A classroom robot car rolls on two of these, 100,000 a year in all. With its tyre the wheel must measure 40 mm, and the tyre is a bought silicone O-ring, 32.5 mm inside and 2.65 mm thick. The wheel pushes on a plastic shaft of 5.4 mm with two flats 3.7 mm apart; the flats are 7.2 mm long and taper 0.6 degrees a side toward the end. The tyre's middle lies level with the shaft's end. A 2 x 10 mm tapping screw, driven into that end, keeps the wheel on. Inboard of the shaft's end, the gearbox begins at 8.9 mm round the shaft, and farther out both it and the chassis edge come to 7.9 mm. Outboard there is 11 mm of room. The drive can put 78 N mm on a held wheel, and a child may press down with 50 N.

The tyre sets the rim. A 40 mm wheel with a 2.65 mm cord needs a groove floor of 34.7 mm, which stretches the ring about 6%, measured along the middle of its cord, so that it grips. The rim is 36.6 mm across, so the tyre stands 1.7 mm proud and only rubber touches the floor. Two slides in the mould form the groove.

ABS suits the thin disc, 1.3 mm thick and stiffened by four ribs. The hub reaches 5.8 mm inboard along the flats, with 0.15 mm of play, and stops 3.1 mm from the gearbox. It is 8 mm across there, which leaves 1.2 mm of wall round the shaft to carry the torque.

Outboard of the shaft's end the hub is solid for 3.6 mm except for the screw's hole, so 6.4 mm of screw bites into the shaft. Eight hollow bosses as tall as the hub hold the moulding on the mould's moving half when it opens.

The model, in CadQuery:

```python
"""Wheel."""

import math
import cadquery as cq

DRAFT = 1
SLOPE = math.tan(math.radians(DRAFT))
FIT_DRAFT = 0.6  # in holes and on shafts
FIT_SLOPE = math.tan(math.radians(FIT_DRAFT))
WHEEL_D = 40
WHEEL_OUT = 19.2  # from the middle of the gearbox
TYRE_CORD = 2.65
RIM_D, RIM_BORE, RIM_W, RIM_CROWN = 36.6, 31, 4.2, 0.4
DISC_T, DISC_FACE = 1.3, -0.5
HUB_D, HUB_FACE = 7, 3.6
HUB_BACK_D, HUB_BACK, HUB_PLAY = 8, -5.8, 0.15
BOSS_D, BOSS_HOLE, BOSS_RADII = 3.8, 1.8, (5, 10.2)
RIB_T, RIB_TOP = 1, 1.9
MARK_D, MARK_RADIUS, MARK_DEEP = 6, 9.5, 0.1
SHAFT_D, SHAFT_FLATS, SHAFT_FLAT_FROM, SHAFT_END = 5.4, 3.7, 12, 19.2
TAPPING_CLEAR = 2.3


def tapered(d, h):
    """A pin or cored hole that is d across at z = 0 and narrows toward z = h."""
    direction = cq.Vector(0, 0, math.copysign(1, h))
    return cq.Workplane(obj=cq.Solid.makeCone(d / 2, d / 2 - abs(h) * FIT_SLOPE, abs(h), cq.Vector(0, 0, 0), direction))


def shaft_flats(play, start):
    """The two-flat end of a TT gear motor's shaft, from the height start to its tip."""
    shrink = 2 * (start - SHAFT_FLAT_FROM) * FIT_SLOPE - play
    outline = flatted(cq.Workplane("XY", origin=(0, 0, start)), SHAFT_D - shrink, SHAFT_FLATS - shrink)
    return outline.extrude(SHAFT_END - start, taper=FIT_DRAFT)


def flatted(plane, d, flats):
    """A circle with two flats that face +y and -y."""
    x, y = math.sqrt(d**2 - flats**2) / 2, flats / 2
    return (
        plane.moveTo(-x, -y)
        .lineTo(x, -y)
        .threePointArc((d / 2, 0), (x, y))
        .lineTo(-x, y)
        .threePointArc((-d / 2, 0), (-x, -y))
        .close()
    )


half, groove = RIM_W / 2, WHEEL_D / 2 - TYRE_CORD
lip = math.sqrt((TYRE_CORD / 2) ** 2 - (groove + TYRE_CORD / 2 - RIM_D / 2) ** 2) - 0.05
back, bore = DISC_FACE - DISC_T, RIM_BORE / 2
crown_radius = ((RIM_D / 2 - bore) ** 2 + RIM_CROWN**2) / (2 * RIM_CROWN)
wheel = (
    cq.Workplane("XZ")
    .polyline([
        (RIM_D / 2, -lip), (RIM_D / 2, -half), (bore, -half), (bore, back), (HUB_BACK_D / 2 + 0.1, back), (HUB_BACK_D / 2, HUB_BACK), (0, HUB_BACK),
        (0, HUB_FACE), (HUB_D / 2, HUB_FACE), (HUB_D / 2 + 0.1, DISC_FACE), (bore - 0.05, DISC_FACE), (bore, half + RIM_CROWN),
    ])
    .radiusArc((RIM_D / 2, half), crown_radius)
    .lineTo(RIM_D / 2, lip)
    .threePointArc((groove, 0), (RIM_D / 2, -lip))
    .close()
    .revolve(360, (0, 0, 0), (0, 1, 0))
)

disc = cq.Workplane("XY", origin=(0, 0, DISC_FACE))
wheel = wheel.union(disc.rect(RIM_BORE + 1, RIB_T).extrude(RIB_TOP - DISC_FACE))
wheel = wheel.union(disc.rect(RIB_T, RIM_BORE + 1).extrude(RIB_TOP - DISC_FACE))

boss_h = HUB_FACE - DISC_FACE
for radius in BOSS_RADII:
    spots = disc.polarArray(radius, 0, 360, 4)
    wheel = wheel.union(spots.circle(BOSS_D / 2 + boss_h * SLOPE).extrude(boss_h, taper=DRAFT))
    spots = disc.polarArray(radius, 0, 360, 4)
    wheel = wheel.cut(spots.circle(BOSS_HOLE / 2 - boss_h * SLOPE).extrude(boss_h, taper=-DRAFT))

# ejector marks
wheel = wheel.cut(disc.polarArray(MARK_RADIUS, 45, 360, 4).circle(MARK_D / 2).extrude(-MARK_DEEP))

wheel = wheel.cut(shaft_flats(HUB_PLAY, WHEEL_OUT + HUB_BACK).translate((0, 0, -WHEEL_OUT)))
wheel = wheel.faces("<Z").wires(cq.selectors.LengthNthSelector(0)).edges().chamfer(0.4)
wheel = wheel.cut(tapered(TAPPING_CLEAR, HUB_BACK).translate((0, 0, HUB_FACE)))

result = wheel
```
